The air pump of a table-top therapy unit buzzes, and its case must not pass that on. The pump hangs by its motor, a steel can 24.4 mm across and 31 mm long. A plastic cradle below and a clamp above form a round seat of 28.8 mm bore about the same axis. Their bearing faces span 15.5 mm along the motor, centred on its length. At each end of the pump a separate foam pad, backed by a stop in the case, takes blows along the axis. Design what fills the gap. It must keep the 64 g pump from touching plastic, stop it from turning or creeping, and cushion it when a parcel is dropped. It goes on before the pump is laid in the cradle. The inside of the case is dry. We need 30,000 a year.

The gap between motor and seat is (28.8 - 24.4) / 2 = 2.2 mm. Foam 3 mm thick is squeezed by 0.8 mm there, about a quarter. That grips the can and still leaves the foam soft enough to take up vibration.

A moulded rubber sleeve would need its own tool. A flat strip needs only a knife, so I die-cut it from self-adhesive foam sheet and wrap it round the can by hand.

The strip is 24 mm wide. It reaches about 4 mm past the bearing faces at each end, so a strip stuck on slightly askew still keeps plastic off steel, and it stays within the 31 mm can. Wrapped, it covers 350 degrees and measures 83.7 mm at mid-thickness, but the flat blank must be shorter. Its adhesive face can go down at full length while the outside stretches, and the can is only π x 24.4 = 76.7 mm round: a blank of 83.7 mm could lap by 7 mm. So I cut it to 76.7 x 350 / 360 = 74.5 mm and lay it on without pulling. The open 10 degrees, about 2.1 mm at the can, keep the ends from overlapping and forming a hard double layer; if the foam crowds together on the inside, the opening only grows.

The part in CadQuery (millimetres):

```python
"""Pump foam, drawn wrapped and not yet squeezed. The motor's axis runs along y at z = -13.7; y = 0 is the middle of the strip's width."""

import cadquery as cq

MOTOR_D = 24.4
FOAM_T = 3
FOAM_W = 24

r = (MOTOR_D + FOAM_T) / 2

result = (
    cq.Workplane("YZ")
    .rect(FOAM_W, FOAM_T)
    .revolve(350, (0, -r), (1, -r))
)
```
